Under a drone's 40 L spray tank, one part must collect the liquid and carry the spray equipment. Datum: the outlet in the tank's floor; x sideways, y toward the tail, z up, in mm.

- The tank is blown polyethylene, flat at z = 0 and ending at y = 44. The joint is permanent and leakproof.
- Two 0.5 kg pumps lie left and right, axes at y = 0, z = -38. Their inlets enter through grommets for a 21 hole in a 3 mm wall with its outer face at x = ±19.7.
- The motors' feet bear at z = -14, with screws at (±95, ±36).
- A strainer, 20 across, screws in from below by M24 x 3 and seals at z = -64. Removing it drains the tank.
- A flow meter, 92 x 34, slides in from behind to y = 105. Its top is at z = -3, with M4 threads at x = ±22.
- A circuit board, 92 x 62, lies centred at y = 88, z = 7, with screws at (±40, 62) and (±40, 114).
- 30,000 a year.

A permanent joint to polyethylene means welding, and welding means the same plastic. The tray is therefore moulded HDPE, which also stands the chemicals.

Between the pumps hangs a sump, 40 x 38 mm outside and 55 mm deep, with 3 mm walls. Its two sides are the walls that the grommets need, and both 21 mm inlet holes are drilled after moulding. The sump holds only about 55 mL, so little liquid is left at the end. A thick boss below it is tapped M24 for the strainer.

HDPE is soft, so the 3 mm plate gets a rim reaching 8 mm down. The plate is 224 mm wide over the pumps. A narrower tail runs on to y = 128, behind the tank, where both sides are free: the flow meter hangs below and the circuit board stands above on 7 mm posts. The rim is left open at the rear so that the meter can slide in.

Bosses 9 mm across come down to z = -14 for the motors' feet and take tapping screws.

CAD program (FreeCAD, mm):

```python
"""Pump tray."""

import math

import FreeCAD as App
import Part
from FreeCAD import Vector

SIDES = (1, -1)
CLEARANCE = {3: 3.4, 4: 4.5, 5: 5.5, 6: 6.6}
PILOT = {2.9: 2.3, 3.5: 2.8}
GROMMET_HOLE = 21
TRAY_T = 3
PUMP_DROP = 38
PUMP_X = 25
SUMP_DEPTH = 55
DRAIN_D = 24
DRAIN_END = -64
PUMP_FEET = [(x, y) for x in (95, -95) for y in (36, -36)]
METER_Y = 105
METER_SCREW = 22
SPRAY_Y = 88
SPRAY_SCREWS = [(x, y) for x in (40, -40) for y in (26, -26)]
SPRAY_LIFT = 7


def tan(angle):
    return math.tan(math.radians(angle))


def oblong(x0, x1, y0, y1, r=0):
    return [(x0, y0, r), (x1, y0, r), (x1, y1, r), (x0, y1, r)]


def centred(half_x, half_y, r=0):
    return oblong(-half_x, half_x, -half_y, half_y, r)


def symmetric(points):
    """An outline from its half at +x."""
    return points + [(-x, y, r) for x, y, r in reversed(points)]


def corner(before, point, after, r):
    """Start, middle and end of the arc that rounds a corner."""
    if not r:
        return [point]
    a, b = (before - point).normalize(), (after - point).normalize()
    half = a.getAngle(b) / 2
    return [
        point + a * (r / math.tan(half)),
        point + (a + b).normalize() * (r / math.sin(half) - r),
        point + b * (r / math.tan(half)),
    ]


def trace(points, z):
    """Closed outline through (x, y, corner radius)."""
    v = [Vector(x, y, z) for x, y, r in points]
    turns = [corner(v[k - 1], v[k], v[(k + 1) % len(v)], p[2]) for k, p in enumerate(points)]
    edges = []
    for turn, following in zip(turns, turns[1:] + turns[:1]):
        if len(turn) == 3:
            edges.append(Part.Arc(*turn).toShape())
        edges.append(Part.LineSegment(turn[-1], following[0]).toShape())
    return Part.Wire(edges)


def inset(points, by):
    """An anticlockwise outline moved inward."""
    v = [Vector(x, y, 0) for x, y, r in points]
    moved = []
    for k, (x, y, r) in enumerate(points):
        a = (v[k] - v[k - 1]).normalize()
        b = (v[(k + 1) % len(v)] - v[k]).normalize()
        q = v[k] + Vector(0, 0, 1).cross(a + b) * (by / (1 + a.dot(b)))
        moved.append((q.x, q.y, r - math.copysign(by, by * a.cross(b).z) if r else 0))
    return moved


def prism(points, z0, z1, draft):
    """An outline drawn from z0 to z1, narrowing by its draft."""
    end = inset(points, abs(z1 - z0) * tan(draft))
    return Part.makeLoft([trace(points, z0), trace(end, z1)], True, True)


def rod(d, z0, z1, draft=0, x=0, y=0):
    """A circle drawn from z0 to z1, narrowing by its draft."""
    base, direction, length = Vector(x, y, z0), Vector(0, 0, z1 - z0), abs(z1 - z0)
    if draft:
        return Part.makeCone(d / 2, d / 2 - length * tan(draft), length, base, direction)
    return Part.makeCylinder(d / 2, length, base, direction)


def sump_form(depth):
    return prism(centred(20 - depth, 19 - depth, 6 - depth), depth, depth - SUMP_DEPTH, 0.5)


# Welded under the tank: a sump between the pumps, and a tail for the flow meter and the spray board.
outline = symmetric([(112, -46, 10), (112, 46, 10), (58, 52, 6), (54, 128, 8)])
tray = prism(outline, 0, -8, 2)
tray = tray.cut(prism(inset(outline, 2.5), -TRAY_T, -9, -2))
tray = tray.cut(prism(oblong(-47, 47, 110, 140), -TRAY_T, -9, -2))  # the flow meter slides in here

bosses = [sump_form(0)]
bosses += [rod(9, -1, -14, 1, x, y) for x, y in PUMP_FEET]
bosses += [rod(7, -1, SPRAY_LIFT, 1, x, SPRAY_Y + y) for x, y in SPRAY_SCREWS]
bosses.append(rod(DRAIN_D + 6.4, 1 - SUMP_DEPTH, DRAIN_END, 1))
tray = tray.multiFuse(bosses).removeSplitter()

tray = tray.cut(sump_form(3))
holes = [rod(PILOT[3.5], -15, -1.5, 0, x, y) for x, y in PUMP_FEET]
holes += [rod(PILOT[2.9], -1.5, SPRAY_LIFT, 0, x, SPRAY_Y + y) for x, y in SPRAY_SCREWS]
holes += [rod(CLEARANCE[4], 1, -4, 0, s * METER_SCREW, METER_Y) for s in SIDES]
# pump grommets, through the sides of the sump
holes += [
    Part.makeCylinder(GROMMET_HOLE / 2, 5.5, Vector(s * (PUMP_X - 4.5), 0, -PUMP_DROP), Vector(-s, 0, 0))
    for s in SIDES
]
# drain thread, through the floor of the sump
holes.append(rod(DRAIN_D, DRAIN_END - 0.5, DRAIN_END + 18))
for hole in holes:
    tray = tray.cut(hole)

result = tray.removeSplitter()
Part.show(result)
```
